- Upper half of the clamp that holds a drone's motor on its arm tube.
- Datum: the rotor's vertical axis, and the tube's axis.
- Tube: 35 mm diameter, 1.5 mm wall, ending 52 mm from the rotor's axis. A 3.1 mm hole in its top, at 75 mm, is there to set its angle.
- Lower half: part of the motor's base, 47 to 93 mm from the rotor's axis. Its joint face is 0.4 mm below the tube's axis, with M3 threads at 65 and 85 mm, 23 mm either side.
- The motor's bell turns within 45 mm of its axis. Folded blades pass 48 mm above the tube's axis.
- Load: 145 N of lift at the rotor.
- Spray; 1,600 a year.

Lift of 145 N acts 72.5 mm from the middle of the 41 mm grip. That is 10.5 N m, or a couple of about 0.4 kN inside the clamp. Four M3 screws at some 1 kN each hold it with a good reserve.

The cap is milled from 6061 and anodised. It arches 2 mm thick over the tube, with 6.6 mm lugs for the screws. Its face stands 0.4 mm above the axis, so 0.8 mm stays open between the halves and the screws squeeze the tube. A 5 mm end wall closes the bore where the tube stops.

Friction alone might let the motor twist round the tube and tilt its rotor. A flat crown, 21 mm above the axis, gives 3.5 mm of thread to an M3 screw that enters the tube's hole and keys it. Two windows, 8 x 14 mm, lie either side and leave a 10 mm web round that screw.

CAD program (build123d, mm):

```python
"""Motor clamp cap."""

import math
from build123d import *

CLEAR = {3: 3.4, 4: 4.5, 5: 5.5}  # clearance holes
TUBE_D = 35
MOTOR_D = 90
NECK_END, TUBE_END, NECK_ROOT, NECK_R = -93, -52, -47, 19.5
NECK_SPLIT, NECK_LUG_T, NECK_SCREW_X, NECK_SCREW_Y, NECK_LUG_R = 0.4, 7, (-85, -65), 23, 4.5
TWIST_SCREW_X, CROWN_Z, CROWN_HALF = -75, 21, 4  # a flat on the cap, for the screw that keys the tube
CAP_WINDOW, CAP_WINDOW_X, CAP_WINDOW_R = (8, 14), (-84, -66), 3  # either side of that screw


def polar(r, angle, z=0):
    return Vector(r * math.cos(math.radians(angle)), r * math.sin(math.radians(angle)), z)


def inside_corners(builder):
    """The re-entrant corners of the sketch being built, which an end mill leaves round."""
    face = builder.faces()[0]
    filled = lambda v: sum(face.is_inside(Vector(v) + polar(0.05, 10 * k + 3)) for k in range(36))
    return [v for v in face.vertices() if filled(v) > 18 + 1]


def bore(d, start, way, depth):
    """A plain round hole from start along way."""
    return Solid.make_cylinder(d / 2, depth, Plane(start, z_dir=way))


def neck_section(side):
    """Half the tube clamp, across the arm: side 1 above the split, -1 below."""
    with BuildSketch() as section:
        Circle(NECK_R)
        Rectangle(2 * (NECK_SCREW_Y + NECK_LUG_R + 1), 2 * NECK_LUG_T)
        fillet(inside_corners(section), 6)
        if side > 0:
            x, y, _ = polar(NECK_R, math.degrees(math.atan2(CROWN_Z, CROWN_HALF) - math.acos(NECK_R / math.hypot(CROWN_Z, CROWN_HALF))))
            Polygon((x, y), (CROWN_HALF, CROWN_Z), (-CROWN_HALF, CROWN_Z), (-x, y), align=None)
        with Locations((0, side * NECK_SPLIT)):
            Rectangle(80, 30, align=(Align.CENTER, Align.MAX if side > 0 else Align.MIN), mode=Mode.SUBTRACT)
    return Plane.YZ.offset(NECK_END) * section.sketch


def neck_plan(with_cup):
    with BuildSketch() as plan:
        with Locations((NECK_END, 0)):
            Rectangle(-NECK_END if with_cup else NECK_ROOT - NECK_END, 2 * NECK_R + 1, align=(Align.MIN, Align.CENTER))
        with Locations(*[(x, 0) for x in NECK_SCREW_X]):
            SlotCenterToCenter(2 * NECK_SCREW_Y, 2 * NECK_LUG_R, rotation=90)
        if with_cup:
            Circle(MOTOR_D / 2)
            fillet([v for v in inside_corners(plan) if v.X > NECK_ROOT], 18)
        fillet(inside_corners(plan), 2.9)
    return plan.sketch


NECK_SCREWS = [(x, s * NECK_SCREW_Y) for x in NECK_SCREW_X for s in (1, -1)]
NECK_SEAT_Z = NECK_LUG_T - 0.5

with BuildPart() as cap:
    extrude(neck_section(1), NECK_ROOT - NECK_END)
    extrude(neck_plan(False), 30, mode=Mode.INTERSECT)
    add(bore(TUBE_D, (TUBE_END, 0, 0), (-1, 0, 0), 50), mode=Mode.SUBTRACT)
    for x, y in NECK_SCREWS:
        add(bore(CLEAR[3], (x, y, 0), (0, 0, 1), 20), mode=Mode.SUBTRACT)
        add(bore(6.2, (x, y, NECK_SEAT_Z), (0, 0, 1), 20), mode=Mode.SUBTRACT)
    add(bore(3, (TWIST_SCREW_X, 0, 0), (0, 0, 1), 25), mode=Mode.SUBTRACT)
    with BuildSketch():
        with Locations(*[(x, 0) for x in CAP_WINDOW_X]):
            RectangleRounded(*CAP_WINDOW, CAP_WINDOW_R)
    extrude(amount=CROWN_Z, mode=Mode.SUBTRACT)

result = cap.part
```
